A robot servo's gears need closing in from above, and their shafts need an upper support. Heights count from the seam with the case below, x from the output axis.

- Outline x −30 to 10, y ±10. A bracket lies on the end face, at 12.5, from x −37 to −10.
- Output bearing, 10 x 3 mm, from 10.2 to 13.2; 113 N sideways. The shaft passes out, 6 mm across.
- Two brass bushes, 4 mm across and 1.6 long, at x −11.25 and −20.25, lower faces at 10.1; up to about 175 N.
- Four 1.7 mm case screws at x −27.5 and 7.5, y ±7.5, heads 3.2 x 1.41 mm seated at 10.5. They must not lift the bracket.
- Three 2 mm tapping screws hold the bracket, 4 mm deep, at (−20, ±7) and (−27, 0).
- Lips of the lower case stand 1 mm high, 1.04 mm in from the outline.
- Gears turn inside: at x 0, 17.4 mm across from 3.5 to 7.1; at −11.25, 15.35 across from 0.4 to 1.2 and 14.8 across from 7.7 to 9.9; at −20.25, 15 across from 1.8 to 3.1, with a hub 8.6 across up to 7.2.
- The output's horn turns above the cover, its hub 9 mm across and from 14.7 up.

Indoor use, greased teeth, 60,000 a year.

The bearing and both bushes must line up with seats in the case below. I therefore form all three on the same mould core, in PA6-GF30.

The bearing ends at 13.2, beyond the 12.5 mm end face. A round boss 13 mm across and 1.8 high covers it and leaves about 1 mm over the outer ring. The seat is 9.97 mm for a light press, and its shoulder touches only the outer ring.

The bushes sit in 5.8 mm bosses, tied to the bearing's boss by a rib. Each bush stands 0.2 mm proud, so 175 N presses the plastic with 175 / (4 x 1.4) = 31 MPa.

Each corner has a recess 2 mm deep, so a 1.41 mm screw head stays 0.6 mm below the bracket. Posts under the recesses carry the clamping force to the seam.

The bracket's pilots are 1.6 mm across and 4.6 deep, and blind, with 0.8 mm of plastic below, so no chips reach the gears. Walls are 1 mm and the end face 1.2, with 0.5 degrees of draft.

The model, in FreeCAD:

```python
"""Gear cover. Here z counts from the case's rear face, 27.5 mm below the seam."""

import math

import FreeCAD as App
import Part
from FreeCAD import Vector

CASE_L, CASE_W, CASE_H = 40, 20, 40
LEAD_END = 10  # from the output axis to the nearer end
MOTOR_END = LEAD_END - CASE_L
GEAR_SEAM_Z = 27.5
SEAM_BREAK = 0.15
CORNER_R = 1.5
BEVEL_W, BEVEL_H = 0.8, 1.6
BOSS_D, BOSS_H = 13, 1.8  # round boss on the end face
RECESS_R, RECESS_H = 2.2, 2  # corner recesses for the case screws' heads
SCREW_IN = 2.5  # case screws, from the edges
CORNERS = [(x, y * (CASE_W / 2 - SCREW_IN)) for x in (MOTOR_END + SCREW_IN, LEAD_END - SCREW_IN) for y in (1, -1)]
WALL, FLOOR, SKIN = 1, 1.2, 0.8  # sides; end face; under a blind hole
DRAFT = 0.5
POST_R, SCREW_BOSS_R, PILOT_DEPTH = 1.75, 2.1, 4.6  # corner posts; bosses of the bracket screws
RIB_T = 1
CEILING_Z = CASE_H - FLOOR
LEAD_IN = 0.3  # mouth of the bearing's seat
MODULE_2, PINION_2, WHEEL_3 = 0.4, 9, 36  # module, and the teeth of each gear
MODULE_3, PINION_3, OUTPUT_WHEEL = 0.5, 11, 34
MIDDLE_X = -MODULE_3 * (PINION_3 + OUTPUT_WHEEL) / 2
MOTOR_X = MIDDLE_X - MODULE_2 * (PINION_2 + WHEEL_3) / 2
BUSH_D = 4
BUSH_L = 1.6
BUSH_BOSS_D = 5.8
BUSH_PROUD = 0.2
LIGHT_PRESS = 0.03  # interference of the upper bearing in its moulded seat
END_PLAY = 0.1
PINION_1_Z = GEAR_SEAM_Z + BUSH_PROUD + END_PLAY
PINION_1_L = 3.2
PINION_3_Z = PINION_1_Z + PINION_1_L + END_PLAY
PINION_3_L = 6.4
GEARS_TOP_Z = PINION_3_Z + PINION_3_L
COVER_BUSH_Z = GEARS_TOP_Z + END_PLAY
BEARING_D = 10
BEARING_W = 3
RING_RELIEF_D = 8.8
UPPER_BEARING_Z = 37.7
SHAFT_HOLE_D = 6.6
FLANGE_X = -20
FRONT_PITCH = 7
FRONT_HOLES = [(FLANGE_X, FRONT_PITCH), (FLANGE_X, -FRONT_PITCH), (FLANGE_X - FRONT_PITCH, 0)]
CASE_SCREW_D = 1.7
BRACKET_SCREW_D = 2
PILOT, SCREW_PLAY = 0.8, 0.2  # pilot hole as a share of the thread; clearance of a through hole


def half_section(*points):
    """Section of a turned piece, from (diameter, z) points."""
    corners = [Vector(d / 2, 0, z) for d, z in points]
    return Part.Face(Part.makePolygon(corners + corners[:1]))


def lean_in(height):
    return abs(height) * math.tan(math.radians(DRAFT))


def drafted(outline, z, height, *sizes):
    """The outline raised by the height (lowered, if it is negative), its sides leaning in."""
    return Part.makeLoft([outline(z, 0, *sizes), outline(z + height, lean_in(height), *sizes)], True, True)


def rounded(z, points, radii):
    """Rectangle through the four points, each corner with its own radius (0 for a sharp one)."""
    points = [Vector(x, y, z) for x, y in points]
    arcs, ends = [], []
    for i, r in enumerate(radii):
        corner = points[i]
        inward = (corner - points[i - 1]).normalize()
        onward = (points[(i + 1) % 4] - corner).normalize()
        start, end = corner - inward * r, corner + onward * r
        middle = start + onward * r + (inward - onward) * (r / math.sqrt(2))
        arcs.append([Part.Arc(start, middle, end).toShape()] if r else [])
        ends.append((start, end))
    edges = []
    for i in range(4):
        edges += arcs[i]
        edges.append(Part.LineSegment(ends[i][1], ends[(i + 1) % 4][0]).toShape())
    return Part.Wire(edges)


def case_outline(z, lean=0, inset=0):
    off = inset + lean
    x0, x1, y1 = MOTOR_END + off, LEAD_END - off, CASE_W / 2 - off
    r = max(CORNER_R - inset, 0.6) - lean
    return rounded(z, [(x0, -y1), (x1, -y1), (x1, y1), (x0, y1)], [r] * 4)


def corner_pad(z, lean, centre, radius, inset):
    """Fills a corner out from the given radius round its screw, up to the case's outline less the inset."""
    x, y = centre
    way_x, way_y = math.copysign(1, x), math.copysign(1, y)
    r, reach = radius - lean, SCREW_IN - inset - lean
    x0, y0 = x - way_x * r, y - way_y * r
    x1, y1 = x + way_x * reach, y + way_y * reach
    return rounded(z, [(x0, y0), (x1, y0), (x1, y1), (x0, y1)], [r, 0, max(CORNER_R - inset, 0.6) - lean, 0])


def corner_blocks(z, height, radius, inset):
    return [Part.Face(corner_pad(z, 0, c, radius, inset)).extrude(Vector(0, 0, height)) for c in CORNERS]


def wall_boss(z, lean, x, y):
    """Screw boss that runs out into the nearest wall."""
    centre = Vector(x, y, z)
    out = Vector(0, math.copysign(1, y), 0) if y else Vector(-1, 0, 0)
    side = Vector(-out.y, out.x, 0)
    r = SCREW_BOSS_R - lean
    reach = (CASE_W / 2 - abs(y) if y else x - MOTOR_END) - 0.75 * WALL - lean
    a, d = centre + side * r, centre - side * r
    sides = Part.makePolygon([a, a + out * reach, d + out * reach, d]).Edges
    return Part.Wire(sides + [Part.Arc(d, centre - out * r, a).toShape()])


def cylinders(z, d, height, centres=((0, 0),)):
    return [Part.makeCylinder(d / 2, height, Vector(x, y, z)) for x, y in centres]


def cover_blank(seam_z, face_z):
    """The cover as a plain cup: drafted sides, bevelled end face and round boss."""
    height = face_z - seam_z
    lean = lean_in(height - BEVEL_H)
    cup = drafted(case_outline, seam_z, height - BEVEL_H)
    bevel = Part.makeLoft([case_outline(face_z - BEVEL_H, lean), case_outline(face_z, lean + BEVEL_W)], True, True)
    boss = Part.makeCone(BOSS_D / 2, (BOSS_D - 0.6) / 2, BOSS_H, Vector(0, 0, face_z))
    cup = cup.fuse([bevel, boss]).removeSplitter()
    cup = cup.makeFillet(0.6, [e for e in cup.Edges if e.CenterOfMass.z > face_z + BOSS_H - 0.01])
    cup = cup.makeChamfer(SEAM_BREAK, [e for e in cup.Edges if e.CenterOfMass.z < seam_z + 0.01])
    cup = cup.cut(drafted(case_outline, seam_z, height - FLOOR, WALL))
    return cup.makeFillet(0.5, [e for e in cup.Edges if abs(e.CenterOfMass.z - (face_z - FLOOR)) < 0.01])


pins = [(MIDDLE_X, 0), (MOTOR_X, 0)]
recess_z, seat_z, seat_d = CASE_H - RECESS_H, UPPER_BEARING_Z + BEARING_W, BEARING_D - LIGHT_PRESS
cover = cover_blank(GEAR_SEAM_Z, CASE_H)

# corner posts, and the recesses for the screws' heads
cover = cover.fuse(corner_blocks(CEILING_Z, -(RECESS_H - FLOOR + WALL), RECESS_R + WALL, 0.75 * WALL))
post_h = recess_z - GEAR_SEAM_Z
cover = cover.fuse([drafted(corner_pad, recess_z, -post_h, c, POST_R, 0.6 * WALL) for c in CORNERS])
cover = cover.cut(corner_blocks(recess_z, RECESS_H, RECESS_R, -WALL))
hole_r = (CASE_SCREW_D + 1.75 * SCREW_PLAY) / 2
cover = cover.cut([Part.makeCone(hole_r - lean_in(post_h), hole_r, post_h, Vector(x, y, GEAR_SEAM_Z)) for x, y in CORNERS])

# bosses for the bracket's screws
cover = cover.fuse([drafted(wall_boss, CEILING_Z, FLOOR - PILOT_DEPTH - SKIN, x, y) for x, y in FRONT_HOLES])
cover = cover.cut(cylinders(CASE_H - PILOT_DEPTH, PILOT * BRACKET_SCREW_D, PILOT_DEPTH, FRONT_HOLES))

# bosses of the pin bushes and of the bearing, tied by a rib
bush_boss_z = COVER_BUSH_Z + BUSH_PROUD
bosses = cylinders(bush_boss_z, BUSH_BOSS_D, CEILING_Z - bush_boss_z, pins)
bosses += cylinders(UPPER_BEARING_Z, BEARING_D + 2 * FLOOR, CEILING_Z - UPPER_BEARING_Z)
rib = Part.makeBox(-MOTOR_X, RIB_T, SKIN, Vector(MOTOR_X, -RIB_T / 2, CEILING_Z - SKIN))
cover = cover.fuse(bosses + [rib])
cover = cover.cut(cylinders(COVER_BUSH_Z, BUSH_D, BUSH_L, pins))

# bearing seat with its lead-in, and the shaft's hole
seat = half_section((0, UPPER_BEARING_Z), (BEARING_D + 2 * LEAD_IN, UPPER_BEARING_Z), (seat_d, UPPER_BEARING_Z + LEAD_IN), (seat_d, seat_z),
                    (RING_RELIEF_D, seat_z), (RING_RELIEF_D, seat_z + 0.1), (SHAFT_HOLE_D, seat_z + 0.1),
                    (SHAFT_HOLE_D, CASE_H + BOSS_H), (0, CASE_H + BOSS_H))
cover = cover.cut(seat.revolve(Vector(0, 0, 0), Vector(0, 0, 1), 360))

result = cover.removeSplitter()
Part.show(result)
```
